In a prosthetic hand, a cable turns this part 135° clockwise against a spring, and a crank pin on it opens the digits.

Datum: axis and open end; angles from +x, hand shut. Turns and angles are as seen from the closed end, anticlockwise positive.

- Fixed plate 0.3 mm outside the open end. Its 5 mm stop dowel, at radius 20.2 and −138°, reaches 2 mm in and ends the turn. Leave 10° free the other way.
- Spiral spring: 9.525 mm wide, 30.9 mm across, up to 1.1 N m. Its outer end is a 100° hook, mean radius 1.5 mm.
- Bushes on the axle: 7.5 mm outside. A lid closes the open end.
- Crank pin: 5 mm shank, 4.4 mm long, radius 8, −120°. Its link runs 17.3 mm from the datum; the pin at the link's other end, 17 mm away, reaches to 15.5 mm.
- Rope: 1.5 mm, ferrule 4.6 × 2.3 mm, 250 N at most. It leaves the drum at −8°. Opening may take 50 mm and 80 N.
- Room: 46 mm across.
- 600 a year.

Pulley, spring barrel and crank share one axis, so they are one piece of 6061, turned and then milled.

The rope runs in a groove of 35 mm floor diameter, at 18.25 mm radius. 135° takes 43 mm of rope, and 1.1 N m needs about 60 N, inside both limits. The drum is 40 mm across and 13 mm wide, with a 2 mm boss.

The pocket is 31 mm across, which leaves 2 mm of wall under the groove. A recess with an undercut nose takes the spring's hook; it breaks into the groove where no rope lies. A 32 mm step at the mouth seats the lid.

The ferrule sits in an oval seat in the closed face, and a channel of 5 mm radius leads the rope into the groove without a kink.

A pad 1.5 mm high lengthens the crank pin's seat to 4.5 mm. The flange by the open end is cut away along an arc for the dowel, nearly all of it where no rope lies.

CAD program (OpenSCAD, mm):

```openscad
// Drum. Cable pulley, spring barrel and crank in one. z = 0 is its open end.

$fn = 180;
eps = 0.01;

EDGE = 0.3;  // edge break and lead-in
DRUM_D = 40;
DRUM_W = 13;
BOSS_D = 27.5;
BOSS_H = 2;
GROOVE_D = 35;
GROOVE_W = 2;
FLANGE_T = 2.7;
COVER_D = 32;
COVER_T = 2.2;
POCKET_D = 31;
POCKET_DEPTH = 12;
CRANK_R = 8;
CRANK_ANGLE = -120;  // gains leverage through the last 90° of closing, which keeps the pinch up as the spring unwinds: about 36 N with the tips together, before friction; it doesn't lock
CRANK_PAD_D = 8.2;  // lengthens the crank pin's seat
CRANK_PAD_H = 1.5;
DRUM_TURN = 135;
STOP_R = 20.2;
STOP_ANGLE = -138;
STOP_D = 5;
STOP_SLOT_W = 5.4;
OVERTRAVEL = 10;  // the gap in the flange lets the spring press the tips together
FERRULE_R = 17.5;
FERRULE_ANGLE = 218;
FERRULE_SEAT = [4.8, 2.4];
FERRULE_SEAT_L = 3.5;
CABLE_WAY_W = 1.7;  // a curved channel in the rim carries the cable from its ferrule into the groove
CABLE_WAY_R = 5;
DRUM_BUSH_D = 7.5;
SPRING_T = 0.9;
SPRING_PLAY = 0.05;  // to the barrel's wall, and between the hook and its nose
SPRING_HOOK_R = 1.5;
SPRING_HOOK = 100;  // outer end: the bend's angle
SPRING_TAB = 0.3;  // the straight tab after it
RECESS_R = 1.25;  // in the barrel's wall, for the outer hook
PIN_SEAT_D = 5;

function polar(radius, angle) = radius * [cos(angle), sin(angle)];

function xy(p) = [p.x, p.y];

function heading(a, b) = atan2(b.y - a.y, b.x - a.x);

function toward(a, b, distance) = xy(a) + distance * (xy(b) - xy(a)) / norm(xy(b) - xy(a));

// The face inside arcs of these circles and the tangents between them.
// A negative radius makes a hollow arc.
module belt(circles) {
    n = len(circles);
    ways = [for (k = [0 : n - 1])
        let (a = circles[k], b = circles[(k + 1) % n])
        heading(a, b) - 90 + asin((a.z - b.z) / norm(xy(a) - xy(b)))];
    polygon([for (k = [0 : n - 1])
        let (c = circles[k],
             start = ways[(k + n - 1) % n],
             turn = ways[k] - start,
             sweep = turn - 360 * floor(turn / 360) - (c.z < 0 ? 360 : 0),
             steps = ceil(abs(sweep) / 360 * $fn))
        for (i = [0 : steps]) xy(c) + polar(c.z, start + sweep * i / steps)]);
}

// A piece revolved about z from its half section: [radius, z], or [radius, z, chamfer].
module turned(corners) {
    n = len(corners);
    rotate_extrude()
        polygon([for (k = [0 : n - 1])
            let (c = corners[k])
            each len(c) == 3
                ? [toward(c, corners[(k + n - 1) % n], c[2]), toward(c, corners[(k + 1) % n], c[2])]
                : [c]]);
}

// A slot of this width along an arc about the origin, with round ends.
module arc_slot(radius, angles, width) {
    intersection() {
        difference() {
            circle(radius + width / 2);
            circle(radius - width / 2);
        }
        polygon([[0, 0], for (t = [0, 0.5, 1])
            polar(2 * radius, angles[0] + t * (angles[1] - angles[0]))]);
    }
    for (a = angles)
        rotate(a) translate([radius, 0]) circle(width / 2);
}

SPRING_END = (POCKET_D - SPRING_T) / 2 - SPRING_PLAY;
TAB_SLOT_W = SPRING_T + 2 * SPRING_PLAY;
NOSE_AT = [0, -SPRING_END - SPRING_HOOK_R];
NOSE_R = SPRING_HOOK_R - TAB_SLOT_W / 2;
RECESS_AT = NOSE_AT + polar(NOSE_R + RECESS_R, 90 + SPRING_HOOK) + polar(SPRING_TAB, 180 + SPRING_HOOK);
HOOK_RECESS = [
    [0, SPRING_HOOK_R - POCKET_D / 2, RECESS_R],
    [-2 * RECESS_R, SPRING_HOOK_R - POCKET_D / 2, RECESS_R],
    [RECESS_AT.x, RECESS_AT.y, RECESS_R],
    [NOSE_AT.x, NOSE_AT.y, -NOSE_R]
];
STOP_SLOT = [
    STOP_ANGLE - OVERTRAVEL,
    STOP_ANGLE + DRUM_TURN - (STOP_SLOT_W - STOP_D) / 2 / STOP_R * 180 / PI
];
DRUM_TOP = DRUM_W + BOSS_H;
GROOVE_Z = FLANGE_T + GROOVE_W / 2;
FERRULE_Z = DRUM_W - FERRULE_SEAT_L;
CABLE_WAY_FLOOR = FERRULE_R - CABLE_WAY_W / 2;
CABLE_WAY_BEND = [-CABLE_WAY_R, GROOVE_Z + CABLE_WAY_R];
CABLE_WAY = [
    [0, FERRULE_Z, CABLE_WAY_W / 2],
    [CABLE_WAY_BEND.x, CABLE_WAY_BEND.y, CABLE_WAY_W / 2 - CABLE_WAY_R],
    [-1.5 * CABLE_WAY_R, GROOVE_Z, CABLE_WAY_W / 2],
    [CABLE_WAY_BEND.x, CABLE_WAY_BEND.y, CABLE_WAY_W / 2 + CABLE_WAY_R]
];
DRUM_SECTION = [
    [COVER_D / 2, 0, EDGE],
    [DRUM_D / 2, 0, EDGE],
    [DRUM_D / 2, FLANGE_T],
    [GROOVE_D / 2, FLANGE_T],
    [GROOVE_D / 2, FLANGE_T + GROOVE_W],
    [DRUM_D / 2, FLANGE_T + GROOVE_W],
    [DRUM_D / 2, DRUM_W, EDGE],
    [BOSS_D / 2, DRUM_W],
    [BOSS_D / 2, DRUM_TOP, EDGE],
    [DRUM_BUSH_D / 2, DRUM_TOP],
    [DRUM_BUSH_D / 2, POCKET_DEPTH, EDGE],
    [POCKET_D / 2, POCKET_DEPTH],
    [POCKET_D / 2, COVER_T],
    [COVER_D / 2, COVER_T]
];

module drum() {
    difference() {
        union() {
            turned(DRUM_SECTION);
            translate(polar(CRANK_R, CRANK_ANGLE))
                translate([0, 0, DRUM_TOP - CRANK_PAD_H])
                    cylinder(d = CRANK_PAD_D, h = 2 * CRANK_PAD_H);
        }

        // crank pin's seat
        translate(polar(CRANK_R, CRANK_ANGLE))
            translate([0, 0, POCKET_DEPTH - 1])
                cylinder(d = PIN_SEAT_D, h = DRUM_TOP + CRANK_PAD_H - POCKET_DEPTH + 2);

        // ferrule's seat
        rotate(FERRULE_ANGLE)
            translate([FERRULE_R, 0, FERRULE_Z])
                linear_extrude(FERRULE_SEAT_L + eps)
                    hull()
                        for (side = [-1, 1])
                            translate([0, side * (FERRULE_SEAT[0] - FERRULE_SEAT[1]) / 2])
                                circle(d = FERRULE_SEAT[1]);

        // cable way
        rotate(FERRULE_ANGLE)
            translate([CABLE_WAY_FLOOR, 0, 0])
                rotate([90, 0, 90])
                    linear_extrude(DRUM_D / 2)
                        belt(CABLE_WAY);

        // recess for the spring's outer hook
        translate([0, 0, -eps])
            linear_extrude(POCKET_DEPTH + eps)
                belt(HOOK_RECESS);

        // stop's gap in the flange
        translate([0, 0, -eps])
            linear_extrude(GROOVE_Z + eps)
                arc_slot(STOP_R, STOP_SLOT, STOP_SLOT_W);
    }
}

drum();
```
